The trigger of a small spray gun hangs and swings through about 14° on this pin. Its two cheeks are 1.2 mm thick with 4.1 mm holes and outer faces 19.0 mm apart, and between them stands the aluminium body, 16 mm wide, with a reamed 4.0 mm hole on the same axis. A hard squeeze loads the pin with 265 N, shared by the cheeks; it must not work loose, should come out for service without damage, stays in view beside the user's hand, and is exposed to paint mist and thinners, with 30,000 needed a year.

At 265 N in double shear, a 3.95 mm pin sees about 11 MPa, so plain cold-heading steel C10C is ample. Cold heading forms the head without cutting, which suits 30,000 a year. The pins are tumbled, then nickelled against damp and thinners.

The shank runs with 0.05 mm of play in the body's 4.0 mm hole. Its head is 6.5 mm across and 1.2 mm thick, with a 0.8 mm bevel so that it does not catch the hand.

At the other end a groove with a 3.2 mm root and 0.65 mm width takes a standard DIN 6799 E-clip, which comes off with a screwdriver. The groove starts 19.3 mm under the head, so the cheeks keep 0.3 mm of end play and cannot be clamped. Two millimetres of shank, groove included, carry the clip, and a 0.3 mm chamfer leads the pin in.

The part in CadQuery (millimetres):

```python
"""Pivot pin."""

import cadquery as cq

TRIGGER_HALF = 9.5
PIN_HEAD_D, PIN_HEAD_L, PIN_HEAD_BEVEL = 6.5, 1.2, 0.8
PIVOT_D = 4
PIN_PLAY = 0.05
CLIP_GROOVE_D = 3.2
CLIP_GROOVE_W = 0.65
CLIP_AT = 2 * TRIGGER_HALF + 0.3

PIN_L = CLIP_AT + 2

head = cq.Workplane("XY").circle(PIN_HEAD_D / 2).extrude(PIN_HEAD_L).faces(">Z").edges().chamfer(PIN_HEAD_BEVEL)
shank = cq.Workplane("XY").circle((PIVOT_D - PIN_PLAY) / 2).extrude(-PIN_L).faces("<Z").edges().chamfer(0.3)
groove = (
    cq.Workplane("XY")
    .workplane(offset=-CLIP_AT)
    .circle(PIVOT_D)
    .circle(CLIP_GROOVE_D / 2)
    .extrude(-CLIP_GROOVE_W)
)

result = head.union(shank).cut(groove)
```
